We limit what a solar sensor sees with a long barrel. Please design the barrel itself.

Its foot screws into a plate with an M72 × 1 thread, 20 mm long, down onto a flat seat 2 mm below that thread; take that seat as datum. The sensor's diffuser, 20 mm across, lies 8 mm below it. On the barrel's mouth sits a stop with a 44 mm opening, whose sharp edge is 3 mm above the mouth. A stack of blackened rings, 67 mm across, fills the inside. A ring with a 72.6 mm bore slips over the mouth.

From the diffuser's centre the field may be 5° at most, full angle. Yet the whole diffuser must see the whole sun, 0.27° in radius, with 0.1° of pointing error. The barrel stands in winds of up to 40 m/s, and its mass hangs far out on a driven arm. 120 a year.

The field sets the length. For 5° the stop must be at least 22/tan 2.5° = 504 mm from the diffuser. At 530 mm of tube it is 8 + 530 + 3 = 541 mm away, which gives 4.7° and some margin. The sun still fits: from the diffuser's edge the opening allows atan(12/541) = 1.27°, against 0.37° needed.

Drawn 6063 tube of 72 × 2 mm suits both ends. The outside takes the thread directly, and the 68 mm bore passes the rings with 0.5 mm all round. The thread is about 0.6 mm deep, so 1.4 mm of wall remains under it. Wind of about 45 N, halfway up, stresses that section with only 2 to 3 MPa.

The tube weighs 0.63 kg; steel would weigh nearly three times as much, far out on the arm. The lathe faces both ends, so the foot seats square, and cuts the thread behind a 0.7 mm chamfer. It runs to 24 mm from the foot, since the plate's thread reaches 22 mm above the seat. Anodising protects it.

The part in build123d (millimetres):

```python
"""Tube."""

from build123d import *

TUBE_R, TUBE_WALL, TUBE_LENGTH = 36, 2, 530


def outline(*corners):
    """A closed outline; a third number rounds that corner, or chamfers it if it is negative."""
    with BuildSketch() as sketch:
        Polygon(*[c[:2] for c in corners], align=None)
        for x, y, size in (c for c in corners if len(c) == 3):
            corner = sketch.vertices().sort_by_distance((x, y, 0))[0]
            fillet(corner, size) if size > 0 else chamfer(corner, -size)
    return sketch.sketch


def profile(*corners):
    """An outline of radii and heights, to be revolved about z."""
    return Plane.XZ * outline(*corners)


with BuildPart() as tube:
    revolve(profile((TUBE_R - TUBE_WALL, 0), (TUBE_R, 0, -0.7), (TUBE_R, TUBE_LENGTH), (TUBE_R - TUBE_WALL, TUBE_LENGTH)))

result = tube.part
```
